A tall meat canister hinges near its bottom and tilts back to be filled. A catch on its left flank, with another on the right, holds it upright until the plunger enters.

Datum: the axis of a fixed round mount on the machine's left upright.

- Mount head: 18 mm in diameter, standing 7.5 mm inward from the upright's face. It is an M12 screw in a 12.5 mm hole, and so is the hinge's mount.
- Canister: stainless steel 304, 143 mm outside; its axis is 84 mm from that face and level with the mount from front to back.
- The hinge is 273 mm below. It opens downward, so it does not stop the canister from rising.
- The canister swings forward to close and back to open. It should drop into place by itself and come free with a hand pull of under 60 N.
- The hinge carries the pressing force; none may go through this mount.
- Mass to hold: about 8 kg when full, shared by two catches.
- Washed daily. 3,000 a year.

The canister's own weight can do the latching, so there is no spring or moving part to clean. The slot opens forward, and its upper edge has a lip that reaches 1 mm below the top of the mount. Swinging the canister upright lifts it over a short ramp, then it drops with the lip in front of the mount. The way out slopes at 20°: 78 N × tan 20° is 28 N without friction, so a pull of 30 to 45 N is expected, still to be tested.

Above the mount the slot leaves 0.3 mm, so that the hinge keeps the pressing force. The holes can use that up: this mount can sit 0.25 mm high and the hinge's 0.25 mm low, 0.5 mm in all. So this mount must be pressed down in its hole while it is tightened. The gap is then 0.3 to 0.8 mm, and the lip still reaches 0.5 to 1 mm below the mount's top.

Below the mount the slot then leaves 1 to 1.5 mm, always 0.5 mm more than the lip's reach, which lets the canister lift over the lip but not off its hinge.

The bracket is a channel of 2 mm stainless 304, laser cut, bent and welded to the shell. It is 40 mm wide and 46 mm high. Its two 13.8 mm legs reach the curved wall and leave a hollow in which the mount's head stands clear of the shell. Its face runs 1 mm from the upright.

The part in OpenSCAD (millimetres):

```openscad
// Left catch.

$fn = 96;

PLATE_T = 2; // each inside bend radius is one thickness
HALF_SPAN = 84;
MOUNT_HEAD = 18;
BORE = 140;
WALL = 1.5;
CAN_R = BORE / 2 + WALL;
BRACKET_W = 40;
BRACKET_X = HALF_SPAN - 1;
SLOT_W = MOUNT_HEAD + 0.5;
HOOK = 1;
HOOK_SLOPE = 20;
CATCH_PLAY = 0.3;
UPPER_SPAN = [-28, 18];
BRACKET_LEG = BRACKET_X - sqrt(pow(CAN_R, 2) - pow(BRACKET_W / 2 - PLATE_T, 2));
eps = 0.01;

function polar(r, angle) = [r * cos(angle), r * sin(angle)];

function arc(center, r, from, to, steps = 32) =
    [for (i = [0 : steps]) center + polar(r, from + (to - from) * i / steps)];

// Opens forward; a short ramp lifts the canister until the hook drops in front
// of the mount, and a gentle one lets it out.
module upper_slot() {
    r = MOUNT_HEAD / 2;
    far = 2 * BRACKET_W;
    crown = MOUNT_HEAD / 2 + CATCH_PLAY;
    top = [0, crown - SLOT_W / 2];
    start = top + polar(SLOT_W / 2, 90 + HOOK_SLOPE);
    peak = start[0] - (start[1] - r + HOOK) / tan(HOOK_SLOPE);
    bottom = r - SLOT_W - HOOK;
    polygon(concat(
        [
            [peak, r - HOOK],
            [peak - 3 * HOOK, r + HOOK],
            [-far, r + HOOK],
            [-far, -r - 4],
            [-r - 6, -r - 4]
        ],
        arc([0, bottom + SLOT_W / 2], SLOT_W / 2, -90, 0),
        arc(top, SLOT_W / 2, 0, 90 + HOOK_SLOPE)
    ));
}

// Area within the bent plate, inset from its outer face.
module bracket_outline(inset = 0, overlap = 0) {
    half = BRACKET_W / 2;
    bend = 2 * PLATE_T;
    hull() {
        for (side = [-1, 1])
            translate([bend, side * (half - bend)])
                circle(r = bend - inset);
        translate([bend, inset - half])
            square([BRACKET_LEG - bend + overlap, 2 * (half - inset)]);
    }
}

// The child is the slot's profile, seen along x.
module make_bracket(heights) {
    difference() {
        translate([0, 0, heights[0]])
            linear_extrude(height = heights[1] - heights[0])
                difference() {
                    bracket_outline();
                    bracket_outline(inset = PLATE_T, overlap = eps);
                }
        translate([-eps, 0, 0])
            rotate([90, 0, 90])
                linear_extrude(height = BRACKET_W)
                    children();
    }
}

module make_left_catch() {
    make_bracket(UPPER_SPAN) upper_slot();
}

make_left_catch();
```
